This link joins a knee drive's lower bar to the bracket of a shin shell, and lets the shin swing sideways by 10° each way.

Datum: the hinge pin's axis, which runs fore and aft; distances go towards the foot or the knee, and outward from the leg.

- Pin: hardened dowel, 6 mm (m6), 40 mm long, turning in bushes in the bar's fork. The bush flanges leave 20.2 mm between them.
- Fork: its bottom is 10 mm from the pin, on the knee side. From there on, the bar's outer face is level with the pin's axis.
- Bracket: flat, 5 mm thick, 6 mm outward of the axis, with M5 countersunk screws 20 and 44 mm towards the foot.

Your part ends the foot's outward swing at 10°; the bracket ends the inward one. It passes on 39 N m, in the plane of the bracket. Sweat and knocks are normal. 400 a year.

The link is a bar 20 mm wide, which leaves 0.2 mm between the bush flanges, and 12 mm thick, with the pin in the middle. Its weakest section is at the pin's hole, where 6 of the 12 mm remain: 39,000 × 10 / 4,000 = 98 MPa. That is low for 7075-T6.

The pin is pressed into a 5.98 mm hole, so it turns only in its bushes. Both M5 threads go right through the 12 mm, and the link ends 9 mm beyond the outer one.

The stop is a nose that reaches 17 mm past the pin, over the bar. Its underside slopes at 10° and comes down flat, so the stop's load spreads over a face, not an edge. Under the nose the body ends 7.5 mm from the pin, so it clears the fork's bottom as it swings.

Outline, slope and pin hole are milled from the side in one set-up, which keeps the stop's angle true to the pin. The threads follow from above.

The part in FreeCAD (millimetres):

```python
"""Hinge link. The origin is on the knee's axis, level with the link's inner face: X points from foot to knee, Z outward, and the pin's axis is at x = -68, z = 6."""

import math
import FreeCAD as App
import Part
from FreeCAD import Vector

ALIGN_RANGE = 10
HINGE_X, KNUCKLE = -68, 12
STOP_REACH = 17  # from the pin to the end of the link's nose, whose flat slope is the stop
LINK_W, LINK_END, LINK_R, LINK_EYE = 20, -121, 2.5, 7.5  # LINK_EYE: from the pin to the shoulder under the nose
PIN_HOLE = 5.98
BRACKET_SPREAD = 4
SHIN_X = -100
SHIN_SCREW_PITCH = 20
LINK_SCREWS = [(SHIN_X + side * (SHIN_SCREW_PITCH + BRACKET_SPREAD) / 2, 0) for side in (-1, 1)]
STOP_SLOPE = math.tan(math.radians(ALIGN_RANGE))


def link_outline():
    """From the side, about the pin. The slope under its nose comes down flat on the shank bar."""
    half, tail = KNUCKLE / 2, LINK_END - HINGE_X
    points = [(tail, -half), (LINK_EYE, -half), (LINK_EYE, LINK_EYE * STOP_SLOPE), (STOP_REACH, STOP_REACH * STOP_SLOPE), (STOP_REACH, half), (tail, half)]
    return Part.Face(Part.makePolygon([Vector(x, 0, z) for x, z in points + points[:1]]))


link = link_outline().translated(Vector(HINGE_X, -LINK_W / 2, KNUCKLE / 2)).extrude(Vector(0, LINK_W, 0))
corners = [e for e in link.Edges if e.BoundBox.YLength > LINK_W / 2 and e.CenterOfMass.x < HINGE_X + STOP_REACH - 1]
link = link.makeFillet(LINK_R, corners)

holes = [Part.makeCylinder(2.5, KNUCKLE, Vector(x, y, 0)) for x, y in LINK_SCREWS]
holes.append(Part.makeCylinder(PIN_HOLE / 2, LINK_W, Vector(HINGE_X, -LINK_W / 2, KNUCKLE / 2), Vector(0, 1, 0)))

result = link.cut(holes)
Part.show(result)
```
